Each of a small drone's six feet ends in a flat face of 4 x 10 mm with 1.2 mm corner radii, and needs a soft, non-slip sole. The foot's end must stand 1 to 2 mm off the floor to keep the camera clear, and in a tilted landing one sole takes the aircraft's whole weight of 8.2 N. It meets grit, wet grass and sunlight from 0 to 40 °C; 180,000 are needed a year.

A flat sole needs no mould. It is cut with a die from self-adhesive EPDM sheet, a rubber that stands sun and moisture.

The outline repeats the foot's 4 x 10 mm face and its 1.2 mm corners. No rim then sticks out for grass to peel, and the whole face is bonded.

The sheet is 1.5 mm thick, in the middle of the allowed height. With all the weight on one sole the pressure is 8.2 N / 39 mm² = 0.21 MPa, which squeezes the rubber only a little.

The model, in CadQuery:

```python
"""Foot pad."""

import cadquery as cq

FOOT_SIZE = (4, 10)
PAD = 1.5

result = (
    cq.Workplane("XY")
    .rect(*FOOT_SIZE)
    .extrude(PAD)
    .edges("|Z")
    .fillet(1.2)
)
```
